A hotplate stirrer's metal housing gets warm, so users touch a separate cover, which also sheds spills. Positions are in mm from the plate's axis (x right, y rearward) and the bench (z).

- Housing: 140 wide, rear y93.5, roof z54 with Ø3.4 holes at (±58,±45); up to 75 °C.
- Heat shield above: Ø138, flat underside z71.8, rim down to z69. Hot stems and seals below it fill Ø124.
- Control panel: 140 wide, face falling 23° forward from y−107.5, z63.8.
- Rod boss: Ø15, top z59.5, at (−61.5,84.5).
- Side buffers at y−63.5, z16: Ø13 stems, Ø23 heads from x±80.8 outward.
- Leave uncovered: rocker, right side, y−140 to −118, up to z28; inlet, rear, up to z42.3.
- Warning label: 22 mm triangle, 0.25 thick, at (−64,−74.5).
- Water and 70% ethanol must leave sideways, clear of panel and inlet.
- 8,000 a year.

Distance does the insulating: the skirts stand about 8 mm off the housing's sides. Flame-retardant PBT with 30% glass stays stiff in this heat and bears ethanol. It is injection moulded with 2.5 mm walls.

The deck is arched, so spills run forward and back, then out at the sides. A ridge about 14.5 mm above the front valley guards the panel; a 5.5 mm lip guards the inlet.

Round the hot opening a Ø130 collar rises to z70. The shield overhangs it by 4 mm a side and its rim ends 1 mm lower, so drips land outside. A second collar surrounds the rod boss with 0.5 mm a side.

Four blind bosses take 2.9 mm tapping screws from inside the housing, which leaves no screw holes on top.

Each skirt arches clear of the switch's height, then comes down behind a buffer's head, which keeps it from springing outward. A shallow recess takes the label.

The part in build123d (millimetres):

```python
"""Cover."""

from functools import cache
from math import asin, degrees, radians, sqrt, tan
from build123d import *

ROOF_Z = 54
HALF_W = 70
ROD_AT = (-61.5, 84.5)
ROD_BOSS_D = 15
ROD_COLLAR_D = 19
ROD_Z = 59.5
COVER_HALF_W, COVER_REAR, COVER_WALL, COVER_EDGE = 81, 96, 2.5, 1.5
CREST_Z, DECK_R, VALLEY_Y, LIP_Y, LIP_Z = 65.5, 300, -87, 91, 57.5
FRAME_V, CHEEK_V, CHEEK_DEPTH = 10.5, -61.5, 13.5
FRONT_ARCH, REAR_ARCH, SKIRT_END_Z = (-128, 30.5), (41, 47), 43
COLLAR_D, COLLAR_Z = 130, 70
BUFFER_Y = -63.5
BUFFER_Z = 16
BUFFER_D = 23
BUFFER_STEM = 13
COVER_SCREWS = [(x, y) for y in (-45, 45) for x in (-58, 58)]
LABEL_X = -64
LABEL_Y = -74.5
LABEL_SIDE = 22
SLOPE = 23
PANEL = Location((0, -107.5, 63.8), (SLOPE, 0, 0))
PANEL_HALF_W = 70
PILOT, BOSS_D = 2.4, 6.4  # for 2.9 tapping screws
UP = (Align.CENTER, Align.CENTER, Align.MIN)


def on_panel(u, v, w):
    return (PANEL * Pos(u, v, w)).position


def side_view(v, w):
    """y and z of a place on the panel."""
    return tuple(on_panel(0, v, w))[1:]


def deck_z(y):
    return CREST_Z - DECK_R + sqrt(DECK_R**2 - y**2)


LABEL = Pos(LABEL_X, LABEL_Y, deck_z(LABEL_Y)) * Rot(degrees(asin(-LABEL_Y / DECK_R)), 0, 0) * Pos(0, 0, -0.4)


def peg(places, d, z0, z1, draft=1.0):
    """Round bosses or core pins, d across at z0, widening toward z1."""
    with BuildPart() as pegs:
        with Locations(*[Pos(x, y, z0) * Rot(0, 180 * (z1 < z0), 0) for x, y in places]):
            Cone(d / 2, d / 2 + abs(z1 - z0) * tan(radians(draft)), abs(z1 - z0), align=UP)
    return pegs.part


def cover_profile(wall=0.0):
    """The cover seen from the side, or the room under it: panel frame, ridge, arched deck and rear lip."""
    nose, ridge = side_view(CHEEK_V - 4, -wall), Vector(side_view(FRAME_V - wall * 0.8, -wall))
    valley, end = (Vector(y, deck_z(y) - wall) for y in (VALLEY_Y - wall * 0.7, COVER_REAR + 9 if wall else LIP_Y))
    rear = [] if wall else [(LIP_Y + 0.8, LIP_Z), (COVER_REAR - 0.2, LIP_Z)]
    with BuildSketch(Plane.YZ) as profile:
        with BuildLine():
            Polyline(end, *rear, (max(end.X, COVER_REAR + 0.8), 0), (nose[0] - 1, 0), nose, ridge)
            SagittaArc(ridge, valley, 0.7)
            ThreePointArc(valley, (0, CREST_Z - wall), end)
        make_face()
        fillet([v for v in profile.vertices() if v.Y > nose[1] + 1], COVER_EDGE + 0.3)
    return profile.sketch


@cache
def cover_outside():
    """The outer form, carried down to the floor: all that the mould's cavity shapes."""
    with BuildPart() as outside:
        extrude(cover_profile(), COVER_HALF_W + 1, both=True)
        with BuildSketch():
            Rectangle(2 * COVER_HALF_W, 400)
        extrude(amount=COLLAR_Z, taper=1, mode=Mode.INTERSECT)
        fillet([e for e in outside.edges() if e.bounding_box().max.Z > 1 and abs(e.center().X) > HALF_W and e.center().Y > side_view(CHEEK_V, 0)[0]], COVER_EDGE)
        add(peg([(0, 0)], COLLAR_D, COLLAR_Z, 50, 8))
        fillet([e for e in outside.edges(Select.NEW) if e.center().Z < COLLAR_Z - 1], 3)
        add(peg([ROD_AT], ROD_COLLAR_D, ROD_Z - 0.3, SKIRT_END_Z, 3))
        fillet([e for e in outside.edges(Select.NEW) if e.center().Z < ROD_Z - 1], 0.8)
        extrude(LABEL * label_outline(0.3), 1, mode=Mode.SUBTRACT)
    return outside.part


def under_skirts():
    """Seen from the side, what lies under the cover's edge: two arches, the buffer's notch and the cheeks' ends."""
    cheek, tips = side_view(CHEEK_V, -CHEEK_DEPTH), [(BUFFER_Y + s * BUFFER_D / 2, BUFFER_Z) for s in (-1, 1)]
    with BuildSketch(Plane.YZ) as cut:
        with BuildLine():
            ThreePointArc(cheek, FRONT_ARCH, tips[0])
            Line(*tips)
            ThreePointArc(tips[1], REAR_ARCH, (COVER_REAR - 4, SKIRT_END_Z))
            Polyline((COVER_REAR - 4, SKIRT_END_Z), (150, SKIRT_END_Z), (150, -30), (-220, -30), (-220, 45), side_view(CHEEK_V, 5), cheek)
        make_face()
        with Locations((BUFFER_Y, BUFFER_Z - 0.5)):
            Circle(BUFFER_STEM / 2 + 0.7)
    return cut.sketch


def label_outline(more=0.0):
    with BuildSketch() as outline:
        RegularPolygon(LABEL_SIDE / sqrt(3) + 2 * more, 3, rotation=90)
        fillet(outline.vertices(), 1 + more)
    return outline.sketch


with BuildPart() as room:
    extrude(cover_profile(COVER_WALL), COVER_HALF_W, both=True)
    front = side_view(CHEEK_V, -CHEEK_DEPTH)[0] + 1.5
    with BuildSketch():
        with Locations((0, front)):
            RectangleRounded(2 * (COVER_HALF_W - COVER_WALL), COVER_REAR + 1 - COVER_WALL - front + 0.2, 2, align=(Align.CENTER, Align.MIN))
    extrude(amount=COLLAR_Z, taper=1, mode=Mode.INTERSECT)
    fillet([e for e in room.edges() if e.bounding_box().min.Z > 30 and abs(e.center().X) > HALF_W], 0.8)
    add(peg(COVER_SCREWS, BOSS_D, ROOF_Z, COLLAR_Z), mode=Mode.SUBTRACT)
    add(peg(COVER_SCREWS, PILOT - 0.1, ROOF_Z + 6.6, ROOF_Z, 0.6))
with BuildPart() as cover:
    add(cover_outside())
    add(room.part, mode=Mode.SUBTRACT)
    add(peg([(0, 0)], COLLAR_D - 2 * COVER_WALL, COLLAR_Z, 50, 8), mode=Mode.SUBTRACT)
    add(peg([ROD_AT], ROD_BOSS_D + 1, ROD_Z, 44, 1), mode=Mode.SUBTRACT)
    extrude(under_skirts(), COVER_HALF_W + 1, both=True, mode=Mode.SUBTRACT)
    with BuildSketch(Plane(PANEL).offset(1)):  # opening round the panel
        with Locations((0, 0.5)):
            Rectangle(2 * PANEL_HALF_W + 1, 80, align=(Align.CENTER, Align.MAX))
    extrude(amount=-20, taper=-1, mode=Mode.SUBTRACT)

result = cover.part
```
